A sprung catch holds a circuit breaker on its DIN rail. To take the breaker off, the fitter gives a long screw half a turn from the front, and a cam on the screw's far end draws the catch back. Only the cam is wanted here.

- Screw: steel, 3 mm in diameter, a plain round with a lead 0.4 mm long at the end, which lies 0.9 mm in front of the case's back. The cam goes on last, from behind.
- Catch: 3.8 mm thick, 0.9 to 4.7 mm in front of the case's back, with a window 11.3 mm wide centred on the screw. The window's edges are 2.7 mm below the screw's axis and 8.3 mm above it.
- The catch reaches 2 mm behind the rail's lip, and must come clear by at least 0.5 mm.
- With the screw at rest, the catch must still slide down 3 mm to snap over the rail.
- The spring pushes the catch up with about 5.5 N at rest and 8.5 N drawn back. The catch must stay drawn back when the screwdriver is taken away.
- The case's wall is 5.1 mm in front of its back.
- 100,000 a year, −30 to 70 °C.

A round eccentric does this in half a turn. Its throw is 1.3 mm, so the catch moves 2 × 1.3 = 2.6 mm and clears the lip by 0.6 mm.

The radius is 4 mm. At rest the cam then touches the window's lower edge, 4 − 1.3 = 2.7 mm below the axis, and reaches 5.3 mm above it, which leaves the 3 mm the catch needs to snap. Sideways it also swings 5.3 mm, inside the window's 5.65 mm.

After half a turn the spring's force points straight through the screw's axis and has no lever to turn it back. There is no stop at that point, so friction must hold a screw that is left a little off. At 10° the spring's lever is 1.3 × sin 10° = 0.23 mm, while friction at the rim, even with a coefficient of 0.1, resists with 0.1 × 5.3 = 0.53 mm.

On the way the spring's torque peaks at about 7 N × 1.3 mm = 9 N·mm. The catch also rubs on the rim: with a coefficient of 0.3 the peak is about 7.7 N × (1.1 + 0.3 × 4.7) mm = 19 N·mm, a third of a turn from rest. A press fit carries this. The bore is 2.92 mm on the 3 mm screw and grips it over π × 3 × 3.4 = 32 mm². With a coefficient of 0.2, a pressure of 2 MPa is enough: 0.2 × 2 × 32 × 1.5 = 19 N·mm. The fresh fit presses with about 30 MPa, so it still holds when creep has taken most of that.

The cam is moulded in acetal, which gives enough for that fit. A 1.6 mm hole through the thick side leaves walls of 1.0 to 1.2 mm in line with the bore, close to the 1.2 mm of the thin side. To the left and right of the hole the section is still about 3.3 mm thick, so the part does not cool evenly: it sets last there and may sink a little. The catch's two resting places, on the thin side and on the rim outside the hole, lie away from these spots.

CAD program (CadQuery, mm):

```python
"""Lock cam."""

from math import radians, tan
import cadquery as cq

DRAFT = 0.6
CAM_R = 4
CAM_THROW = 1.3
CATCH_Z = (0.9, 2.8, 4.7)


def boss(x, y, d, z):
    """A drafted round from depth z[0] to z[1]."""
    length = abs(z[1] - z[0])
    end_r = d / 2 - length * tan(radians(DRAFT))
    cone = cq.Solid.makeCone(
        d / 2, end_r, length, pnt=cq.Vector(x, y, z[0]), dir=cq.Vector(0, 0, z[1] - z[0])
    )
    return cq.Workplane(obj=cone)


cam = (
    boss(0, CAM_THROW, 2 * CAM_R, (CATCH_Z[2], CATCH_Z[0]))
    .cut(cq.Workplane("XY").circle(1.46).extrude(6, both=True))
    .cut(boss(0, 3.3, 1.6, (CATCH_Z[0], CATCH_Z[2])))
)

result = cam
```
